- Hollow output shaft of a gearbox: takes torque from a bronze wheel and passes it to a machine's shaft, inserted from either end.
- All positions are from the wheel's mid-plane.
- Machine shaft: 25 mm with an 8 mm key, DIN 6885.
- Wheel: bore 44, width 22, centred, fitted hot from one end; key 12 × 8 × 20; circlip 44 × 1.75.
- Two ball bearings 40 × 68 × 9, inner faces at ±17.
- Two lip seals, 38 bore, from ±32 to ±39.
- 50 Nm in both directions at 17.5 rpm, and 2,500 N radially at one end, 41 out.
- Oil between the seals, dust and splashes outside.
- 20,000 a year, at low cost.

Stress is low here: 2,500 N acting 19.5 mm outside the bearing's centre bends a 38/25 tube to about 11 MPa, before the keyway is counted. Ductile iron is ample. Casting it round a core saves drilling 82 mm from solid.

Diameters step up from the ends, so each part slides over the one before: 38 for the seals, 40 for the bearings, 44.03 for the wheel. The smallest still leaves about 2.7 mm outside the bore keyway's corners. The bearing shoulders are 43 across, so they touch inner rings only.

A 52 mm collar stops the hot wheel on one side, and a circlip groove secures the other. The wheel's key is sunk 5 mm on the side opposite the bore's keyway, where 4.5 mm of wall remains.

The ends stand 2 mm outside the seals and are ramped, so that the lips pass unhurt. Journals are ground, with reliefs beside their shoulders.

The model, in OpenSCAD:

```openscad
// Output hub.

$fn = 96;
eps = 0.01;

PRESS = 0.012;
CHAMFER = 0.5;
SEAL_RAMP = [1, 1.8];  // 30 degrees at the shaft ends that the lips pass
OUTPUT_BEARING = [40, 68, 9];
OUTPUT_BEARING_AT = 17;
OUTPUT_SEAL = [38, 52, 7];
WHEEL_CLIP = [41.5, 51.5, 1.75];
CLIP_PLAY = 0.1;
// beside ground shoulders
RELIEF = 1.1;
RELIEF_DEPTH = 0.2;
HUB_HALF = 41;
BORE_D = 25;
BORE_KEY = 8;
BORE_KEY_TO = 15.8;
WHEEL_SEAT_D = 44;
WHEEL_PRESS = 0.03;
HUB_COLLAR_D = 52;
HUB_COLLAR = 4;
HUB_SHOULDER_D = 43;
WHEEL_WIDTH = 22;
KEY = [12, 8, 20];
KEY_SUNK = 5;

JOURNAL = (OUTPUT_BEARING[0] + PRESS) / 2;
TRACK = OUTPUT_SEAL[0] / 2;
WHEEL_SEAT = (WHEEL_SEAT_D + WHEEL_PRESS) / 2;
JOURNAL_END = OUTPUT_BEARING_AT + OUTPUT_BEARING[2] + CHAMFER;
COLLAR_AT = WHEEL_WIDTH / 2;

// Profile points, [radius, z]
HUB_END = [
    [TRACK - SEAL_RAMP[0], HUB_HALF],
    [TRACK, HUB_HALF - SEAL_RAMP[1]],
    [TRACK, JOURNAL_END + 2],
    [JOURNAL, JOURNAL_END],
    [JOURNAL, OUTPUT_BEARING_AT],
    [HUB_SHOULDER_D / 2, OUTPUT_BEARING_AT]
];
HUB_SEAT_SIDE = concat(HUB_END, [
    [WHEEL_SEAT, OUTPUT_BEARING_AT - CHAMFER],
    [WHEEL_SEAT, -COLLAR_AT],
    [HUB_COLLAR_D / 2, -COLLAR_AT]
]);
HUB_COLLAR_SIDE = concat(HUB_END, [[HUB_COLLAR_D / 2, COLLAR_AT + HUB_COLLAR]]);
HUB_MOUTH = [
    [BORE_D / 2, HUB_HALF - CHAMFER],
    [BORE_D / 2 + CHAMFER, HUB_HALF]
];

// The points mirrored to the other end, in reverse order
function flipped(points) =
    [for (i = [len(points) - 1 : -1 : 0]) [points[i][0], -points[i][1]]];

// Half section of a ring
module ring(bore, outside, width, at = 0) {
    translate([bore / 2, at])
        square([(outside - bore) / 2, width]);
}

module hub_profile() {
    difference() {
        polygon(concat(HUB_MOUTH, HUB_SEAT_SIDE, flipped(concat(HUB_MOUTH, HUB_COLLAR_SIDE))));

        // Grinding reliefs, and the groove of the wheel's circlip
        for (at = [-OUTPUT_BEARING_AT - RELIEF, OUTPUT_BEARING_AT])
            ring(OUTPUT_BEARING[0] - 2 * RELIEF_DEPTH, HUB_SHOULDER_D, RELIEF, at);
        ring(WHEEL_SEAT_D - 2 * RELIEF_DEPTH, HUB_COLLAR_D, RELIEF, -COLLAR_AT);
        ring(WHEEL_CLIP[0], HUB_COLLAR_D, WHEEL_CLIP[2] + CLIP_PLAY, COLLAR_AT - CLIP_PLAY);
    }
}

module bore_keyway() {
    translate([0, -BORE_KEY / 2, -HUB_HALF - eps])
        cube([BORE_KEY_TO, BORE_KEY, 2 * (HUB_HALF + eps)]);
}

// Opposite the bore's keyway
module key_seat() {
    translate([-(WHEEL_SEAT_D / 2 - KEY_SUNK), 0, 0])
        rotate([0, -90, 0])
            linear_extrude(KEY[1])
                hull()
                    for (side = [-1, 1])
                        translate([side * (KEY[2] - KEY[0]) / 2, 0])
                            circle(d = KEY[0]);
}

module hub() {
    difference() {
        rotate_extrude() hub_profile();
        bore_keyway();
        key_seat();
    }
}

hub();
```
